- Holds a servo motor's rear bearing, brake and resolver; 300 a year, IP65.
- z runs rearward from the motor's mounting face; y up, x right from behind. End faces: z 120 and 167, 88 square, 9 mm chamfers.
- Stator housing, z 120: bore 80, O-ring 77 x 1.5; 3 mm pin at (16, -40), 4 out; four M4 ties, 100 circle, 45°, heads at z 130.
- Brake: 70 across, back at z 145.5; three M4 x 16, 56 circle from 30°; 3 mm pin there at 210°.
- Bearing 6001 (28 x 8), z 146 to 154, sliding; spring and shim 1.6 behind it.
- Resolver flange 37 x 5 from z 156.9; three M3, 43 circle from 90°.
- Adapter, z 167: spigot 79.95 x 5; four M4, 68 circle, 45°.
- Leads: 20 x 9, 32.5 above axis. Lid on top, 65 x 31 at z 145.5; four M2, 59 x 24.
- Loads: 101 N, 9 N m.

Brake, bearing and resolver must share the stator's axis, so front spigot, brake pilot, bearing seat and the 22 mm bore behind it are finished in one chucking. The resolver seat opens to the rear, and a plain boring bar cannot reach it through that bore, so the housing is turned round for it and set true to the 22 mm bore within 0.02 mm. The blank is a length of solid 6061-T6 profile, turned from both ends, then drilled and milled.

The bearing bore is 28.02 mm, so the outer ring can slide. The brake is centred in a 70.1 mm pilot, 3 mm deep, and leaves the bearing 0.5 mm free. Its screw heads sink 6 mm into the rear recess, over 10.2 mm of metal, and 5.8 mm of thread enters the brake. The resolver's flange stands 0.2 mm proud so that its washers grip it.

The leads run from the brake into a pocket of 44 x 17 mm, 16 mm deep, open at the top for the fitter. From there a 20 x 9 mm slot leads to the rear. A recess 1.4 mm deep round the pocket takes a squeezed gasket under the lid. The tie screws' heads lie in 8 mm counterbores, 37 mm deep.

The part in FreeCAD (millimetres):

```python
"""Rear housing."""

import math
import FreeCAD as App
import Part
from FreeCAD import Vector

CORE = {2: 1.6, 3: 2.5, 4: 3.3}
CLEARANCE = {4: 4.5}
RUN_OUT = {2: 1, 3: 1, 4: 1.5}
HEAD_BORE = 8  # counterbore for an M4 socket head
LEAD_IN = 0.5
SEAM = 0.4  # edge break where two housings meet
BODY, BODY_CHAMFER = 88, 9
REAR_AT = 120
ADAPTER_AT = 167
TIE_CIRCLE = 100
TIE_HEAD_AT = 130
BORE_D, SPIGOT_PLAY, SPIGOT_L, SPIGOT_ROOM = 80, 0.05, 5, 0.3
SPIGOT_D = BORE_D - SPIGOT_PLAY
O_GROOVE_D = 77.7
O_GROOVE_W = 2
O_GROOVE_FROM = 1.5
O_LEAD = 0.4
O_LEAD_L = 1
BRAKE_ROOM_D = 74
PIN_D = 3
PIN_SEAT = 6
PIN_HOLE = 3.2
PIN_HOLE_DEPTH = 5
HOUSING_PIN, BRAKE_PIN_ANGLE = (16, -40), 210
REAR_BEARING, REAR_BEARING_AT, REAR_SHOULDER_D = (12, 28, 8), 146, 22  # 6001
WAVE_H = 1.4
SHIM_T = 0.2
BRAKE_D = 70
BRAKE_CIRCLE = 56
BRAKE_HEAD_DEPTH = 6
BRAKE_PILOT_D, BRAKE_PILOT_L, BEARING_FLOAT = BRAKE_D + 0.1, 3, 0.5
BRAKE_SEAT_AT = REAR_BEARING_AT - BEARING_FLOAT
RECESS_AT = ADAPTER_AT - SPIGOT_L - SPIGOT_ROOM
RESOLVER_D = 37
RESOLVER_FLANGE = 5
CLAMP_CIRCLE, CLAMP_THREAD, CLAMP_NIP = 43, 6.5, 0.2  # the flange stands proud of its seat by the nip
RESOLVER_AT = RECESS_AT + CLAMP_NIP - RESOLVER_FLANGE
LEAD_Y, LEAD_SLOT_W, LEAD_SLOT_H, LEAD_SLOT_R = 32.5, 20, 9, 3.5  # the connector on the motor's leads, 16.6 x 6, passes through, inside a sleeve 0.5 thick
LID_AT = 145.5
LID_SCREWS = (59, 24)
LID_THREAD = 4
POCKET, POCKET_R, POCKET_DEPTH, LID_SEAL_W = (44, 17), 3.5, 16, 4
GASKET_ROOM = 1.4
BOX_SCREW_CIRCLE = 68
BOX_THREAD = 10.5

DOWN = Vector(0, 0, -1)


def polar(radius, angle):
    return radius * math.cos(math.radians(angle)), radius * math.sin(math.radians(angle))


def circle_of(diameter, count, start):
    return [polar(diameter / 2, start + 360 * k / count) for k in range(count)]


def corners_of(size, centre=(0, 0)):
    return [(centre[0] + i * size[0] / 2, centre[1] + j * size[1] / 2) for i, j in ((1, 1), (-1, 1), (-1, -1), (1, -1))]


TIE_SCREWS, BOX_SCREWS = circle_of(TIE_CIRCLE, 4, 45), circle_of(BOX_SCREW_CIRCLE, 4, 45)
CLAMP_SCREWS = circle_of(CLAMP_CIRCLE, 3, 90)
BRAKE_SCREWS = circle_of(BRAKE_CIRCLE, 3, 30)
BRAKE_PIN = polar(BRAKE_CIRCLE / 2, BRAKE_PIN_ANGLE)
BODY_CORNERS = [(i * a, j * b) for i, j in ((1, 1), (-1, 1), (-1, -1), (1, -1))
                for a, b in [(BODY / 2, BODY / 2 - BODY_CHAMFER), (BODY / 2 - BODY_CHAMFER, BODY / 2)][::i * j]]


def face_of(points):
    return Part.Face(Part.makePolygon(points + points[:1]))


def revolved(points):
    """Solid revolved about Z, from (diameter, z) points."""
    section = face_of([Vector(d / 2, 0, z) for d, z in points])
    return section.revolve(Vector(0, 0, 0), Vector(0, 0, 1), 360)


def tapped_hole(size, depth, start, way):
    """Blind thread from the start point, with its tap drill running on."""
    return [Part.makeCylinder(size / 2, depth, start, way),
            Part.makeCylinder(CORE[size] / 2, depth + RUN_OUT[size], start, way)]


def counterbored_hole(head_depth, depth, start):
    """Clearance hole for an M4 socket head screw, down from the start point."""
    return [Part.makeCylinder(HEAD_BORE / 2, head_depth, start, DOWN),
            Part.makeCylinder(CLEARANCE[4] / 2, depth, start, DOWN)]


def rounded_block(width, height, radius, depth):
    """Block centred on Z, standing on XY, with its upright edges rounded."""
    block = Part.makeBox(width, height, depth, Vector(-width / 2, -height / 2, 0))
    return block.makeFillet(radius, [e for e in block.Edges if e.BoundBox.ZLength > depth / 2])


def spigot(shoulder, way):
    """(diameter, z) points of a spigot with its O-ring groove, from the shoulder to the tip."""
    return [(d, shoulder + way * z) for d, z in (
        (SPIGOT_D, 0), (SPIGOT_D, O_GROOVE_FROM), (O_GROOVE_D, O_GROOVE_FROM), (O_GROOVE_D, O_GROOVE_FROM + O_GROOVE_W),
        (SPIGOT_D, O_GROOVE_FROM + O_GROOVE_W), (SPIGOT_D, SPIGOT_L - LEAD_IN), (SPIGOT_D - 2 * LEAD_IN, SPIGOT_L))]


WAVE_AT = REAR_BEARING_AT + REAR_BEARING[2]
SHIM_AT, BRAKE_PILOT_AT = WAVE_AT + WAVE_H, BRAKE_SEAT_AT - BRAKE_PILOT_L
REAR_FRONT_BORE = [(BRAKE_ROOM_D, REAR_AT - SPIGOT_L), (BRAKE_ROOM_D, BRAKE_PILOT_AT), (BRAKE_PILOT_D + 2 * LEAD_IN, BRAKE_PILOT_AT), (BRAKE_PILOT_D, BRAKE_PILOT_AT + LEAD_IN),
                   (BRAKE_PILOT_D, BRAKE_SEAT_AT), (REAR_BEARING[1] + 2 * LEAD_IN, BRAKE_SEAT_AT), (REAR_BEARING[1] + 0.02, BRAKE_SEAT_AT + LEAD_IN),
                   (REAR_BEARING[1] + 0.02, SHIM_AT + SHIM_T), (REAR_SHOULDER_D, SHIM_AT + SHIM_T)]
REAR_BACK_BORE = [(BORE_D + 2 * O_LEAD, ADAPTER_AT), (BORE_D, ADAPTER_AT - O_LEAD_L), (BORE_D, RECESS_AT), (RESOLVER_D + 2 * LEAD_IN, RECESS_AT),
                  (RESOLVER_D, RECESS_AT - LEAD_IN), (RESOLVER_D, RESOLVER_AT), (REAR_SHOULDER_D, RESOLVER_AT)]
LID_PLANE = App.Placement(Vector(0, BODY / 2, LID_AT), App.Rotation(Vector(1, 0, 0), 90))  # z points into the body

housing = face_of([Vector(x, y, REAR_AT) for x, y in BODY_CORNERS]).extrude(Vector(0, 0, ADAPTER_AT - REAR_AT))
housing = housing.makeChamfer(SEAM, [e for e in housing.Edges if e.BoundBox.ZLength < 1])
housing = housing.fuse(revolved([(0, REAR_AT), *spigot(REAR_AT, -1), (0, REAR_AT - SPIGOT_L)])).removeSplitter()
housing = housing.cut(revolved([(0, REAR_AT - SPIGOT_L), *REAR_FRONT_BORE, *REAR_BACK_BORE[::-1], (0, ADAPTER_AT)]))

holes = []
for x, y in TIE_SCREWS:
    holes += counterbored_hole(ADAPTER_AT - TIE_HEAD_AT, ADAPTER_AT - REAR_AT, Vector(x, y, ADAPTER_AT))
for x, y in BRAKE_SCREWS:
    holes += counterbored_hole(BRAKE_HEAD_DEPTH, RECESS_AT - BRAKE_SEAT_AT, Vector(x, y, RECESS_AT))
for x, y in BOX_SCREWS:
    holes += tapped_hole(4, BOX_THREAD, Vector(x, y, RECESS_AT), DOWN)
for x, y in CLAMP_SCREWS:
    holes += tapped_hole(3, CLAMP_THREAD, Vector(x, y, RECESS_AT), DOWN)
holes.append(Part.makeCylinder(PIN_HOLE / 2, PIN_HOLE_DEPTH, Vector(*HOUSING_PIN, REAR_AT)))
holes.append(Part.makeCylinder(PIN_D / 2, PIN_SEAT, Vector(*BRAKE_PIN, BRAKE_SEAT_AT)))
housing = housing.cut(holes)

# lead slot into the wiring pocket
slot_end = LID_AT + POCKET[1] / 2 - POCKET_R
slot = rounded_block(LEAD_SLOT_W, LEAD_SLOT_H, LEAD_SLOT_R, RECESS_AT - slot_end)
housing = housing.cut(slot.translated(Vector(0, LEAD_Y, slot_end)))

# wiring pocket
pocket = rounded_block(*POCKET, POCKET_R, POCKET_DEPTH)
housing = housing.cut(pocket.transformed(LID_PLANE.toMatrix()))

# recess for the lid's gasket
recess = rounded_block(POCKET[0] + 2 * LID_SEAL_W, POCKET[1] + 2 * LID_SEAL_W, POCKET_R + LID_SEAL_W, GASKET_ROOM)
housing = housing.cut(recess.transformed(LID_PLANE.toMatrix()))

lid_holes = []
for x, z in corners_of(LID_SCREWS, (0, LID_AT)):
    lid_holes += tapped_hole(2, LID_THREAD, Vector(x, BODY / 2, z), Vector(0, -1, 0))
housing = housing.cut(lid_holes)

result = housing.removeSplitter()
Part.show(result)
```
